Keep the winding of a small motor off the end of its steel tooth, and carry a circuit board above it. Measured from the motor's axis, the tooth is 4 mm wide between radii 16.2 and 24.5, the bore is at 15 and the yoke ends at 27.5; each tooth has a twelfth of the circle. The coil is 24 turns of 0.85 mm wire, and its end builds up by at most 3.5 mm. The 1.6 mm board lies 5 mm above the steel and has a 1.3 mm wide notch at radius 25.15 over each tooth. The board is at one end only, but both ends of all twelve teeth need a cap, 480,000 a year. It lives at 110 °C and is potted in epoxy.

PPS with 40% glass holds its shape at 110 °C and beside the soldering, and it flows into thin walls. Injection moulding is the only sensible way to 480,000 a year.

The wire runs over a floor 1.2 mm thick, whose upper edges are rounded by 0.6 mm so that they don't nick the enamel. Two walls keep the turns in. The outer one is 12 mm wide and 5 mm high. The coil tops out at 1.2 + 3.5 = 4.7 mm, so the board rests on this wall 0.3 mm clear of the wire. The inner wall needs only 4 mm, as the coil is lower there, and it stays 0.2 mm back from the bore.

A 1.1 mm peg on the outer wall enters the board's notch. At the other end of the tooth it is idle, but one shape then serves both ends. All faces draw the same way, so the mould needs no slides.

The part in FreeCAD (millimetres):

```python
"""Insulator. Caps one end of one segment: the wire is wound over its floor, between its walls; the peg locates the board."""

import math

import FreeCAD as App
import Part
from FreeCAD import Vector

TOOTH_W = 4
TOOTH_FROM = 16.2
TOOTH_TO = 24.5
INSULATOR_T, INSULATOR_H, INSULATOR_IN, INSULATOR_OUT = 1.2, 5, (15.2, 4.4), (25.8, 12)  # walls: back along the tooth and width
PEG_D, PEG_R = 1.1, 25.15
HOOD_DRAFT = 1


def rounded_rectangle(start, end, width, radius, inset, z):
    """Outline with rounded corners, drawn in by inset about the same corner centres."""
    x0, x1, y = start + radius, end - radius, width / 2 - radius
    corners = ((x1, y, 0), (x0, y, 90), (x0, -y, 180), (x1, -y, 270))
    arcs = [Part.makeCircle(radius - inset, Vector(cx, cy, z), Vector(0, 0, 1), a, a + 90) for cx, cy, a in corners]
    edges = []
    for arc, following in zip(arcs, arcs[1:] + arcs[:1]):
        edges += [arc, Part.makeLine(arc.Vertexes[-1].Point, following.Vertexes[0].Point)]
    return Part.Wire(edges)


(shoe, shoe_w), (yoke, yoke_w) = INSULATOR_IN, INSULATOR_OUT

walls = []
for start, end, width, high in ((shoe, TOOTH_FROM, shoe_w, INSULATOR_H - 1), (TOOTH_TO, yoke, yoke_w, INSULATOR_H)):
    inset = high * math.tan(math.radians(HOOD_DRAFT / 2))
    bottom = rounded_rectangle(start, end, width, 0.3, 0, 0)
    top = rounded_rectangle(start, end, width, 0.3, inset, high)
    walls.append(Part.makeLoft([bottom, top], True, True))

# the floor runs 0.5 into each wall
floor = Part.makeBox(TOOTH_TO - TOOTH_FROM + 1, TOOTH_W, INSULATOR_T, Vector(TOOTH_FROM - 0.5, -TOOTH_W / 2, 0))
long_edges = [
    e for e in floor.Edges
    if e.CenterOfMass.z > INSULATOR_T - 0.01 and abs(e.CenterOfMass.y) > TOOTH_W / 2 - 0.01
]
floor = floor.makeFillet(0.6, long_edges)

peg_top = PEG_D / 2 - INSULATOR_T * math.tan(math.radians(HOOD_DRAFT))
peg = Part.makeCone(PEG_D / 2, peg_top, INSULATOR_T, Vector(PEG_R, 0, INSULATOR_H))

insulator = floor.multiFuse(walls + [peg]).removeSplitter()

result = insulator
Part.show(result)
```
